**Roof section where two exhaust stacks leave a generator container**

It closes the roof between two ribbed panels and holds both stacks. Measure from the point midway between the two roof bows, on the container's centreline.

- Roof bows: 80 mm wide, centred 280.5 to either side. The neighbouring panels end on their centrelines, and are welded to this part.
- Top rails: under the roof's long edges, 1,093 to 1,213 from the centreline.
- Stacks: pipes of 219 mm, 55 toward one bow and 530 to each side. The gas reaches 487 °C.
- Stack collars: flat rings of 340 mm that bear on the roof from below, each with eight M12 threads on a 300 circle, astride the centre lines. Bolts come from above.
- Height: nothing may rise more than 32 above the bows' tops.
- Roof load: 3 kN on 600 x 300.
- Open to rain. 60 a year.

Both collars need a flat surface to pull up against, so this stretch of roof has no ribs. It is a plain 561 x 2,410 mm plate of S235, laser-cut with all its holes. At 60 a year nothing else is worth setting up.

The short edges' length follows the bows: the plate ends on their centrelines, with a 40 mm seat on each, and laps the top rails by 112 mm.

The stack holes are 224 mm. That leaves 2.5 mm round a 219 mm pipe, whose diameter grows only 219 x 0.000014 x 465 = 1.4 mm when hot. Eight 13.5 mm holes round each take the M12 bolts.

Water on the flat plate runs into the 2.5 mm gaps and the bolt holes, and bare steel against the collars would let it through. So a 2 mm graphite gasket lies between the plate and each collar, 340 mm outside and 224 mm inside with the same eight holes; rubber would char so near the pipe. Under each bolt head goes a copper sealing washer, 12 x 18 x 1.5 mm, which covers the 13.5 mm hole. The heads then stand 3 + 1.5 + 7.5 = 12 mm above the bows, of the 32 allowed. The stacks' designer is asked to weld each collar 2 mm lower on its pipe, so that the stacks keep their height.

Thickness is 3 mm, and the roof load is the open point. A 600 mm strip resting freely over the 481 mm between bows would see 3,000 / 4 x (481 - 150) / 900 = 276 MPa, above yield. The welded edges must take part of that, which has to be tested.

CAD program (FreeCAD, mm):

```python
"""Stack plate."""

import math

import FreeCAD as App
import Part
from FreeCAD import Vector


def both(half):
    return (-half, half)


def span(limits):
    return limits[1] - limits[0]


def middle(limits):
    return (limits[0] + limits[1]) / 2


def row(first, pitch, count):
    return [first + k * pitch for k in range(count)]


def grid(us, vs):
    return [(u, v) for u in us for v in vs]


def polar(radius, angle):
    return (radius * math.cos(math.radians(angle)), radius * math.sin(math.radians(angle)))


def bolt_circle(diameter, count, start=None):
    """Points on a circle, astride the centre lines unless start is given."""
    return [polar(diameter / 2, a) for a in row(180 / count if start is None else start, 360 / count, count)]


CLEAR = {5: 5.5, 6: 6.6, 8: 9, 10: 11, 12: 13.5, 16: 17.5, 20: 22, 24: 26}
LENGTH = 12192
CORNER_X = 178
ROOF_WIDE = 2410
RIB_PITCH = 205
RIBS = 5
ROOF_PANEL = RIBS * RIB_PITCH
STACK_BAY = (CORNER_X + 3 * ROOF_PANEL, LENGTH - CORNER_X - 8 * ROOF_PANEL)
STACK_X, STACK_Y, STACK_PLATE, STACK_HOLE = middle(STACK_BAY) + 55, 530, 3, 224
STACK_BOLTS, STACK_BOLT = bolt_circle(300, 8), (12, 40)


def holes(shape, points, diameter, depth):
    return shape.cut([Part.makeCylinder(diameter / 2, depth, Vector(x, y, 0)) for x, y in points])


def placed_holes(points, spots, hand=1):
    """The holes of a fitting that stands at each of the spots; hand = -1 if it is flipped."""
    return [(x + hand * u, z + hand * v) for x, z in spots for u, v in points]


stacks = grid([STACK_X - middle(STACK_BAY)], both(STACK_Y))
part = Part.makeBox(span(STACK_BAY), ROOF_WIDE, STACK_PLATE, Vector(-span(STACK_BAY) / 2, -ROOF_WIDE / 2, 0))
# A 2 mm graphite gasket with the same holes seals each collar to the underside, and a copper washer each bolt
part = holes(part, stacks, STACK_HOLE, STACK_PLATE)
part = holes(part, placed_holes(STACK_BOLTS, stacks), CLEAR[STACK_BOLT[0]], STACK_PLATE)

result = part
Part.show(result)
```
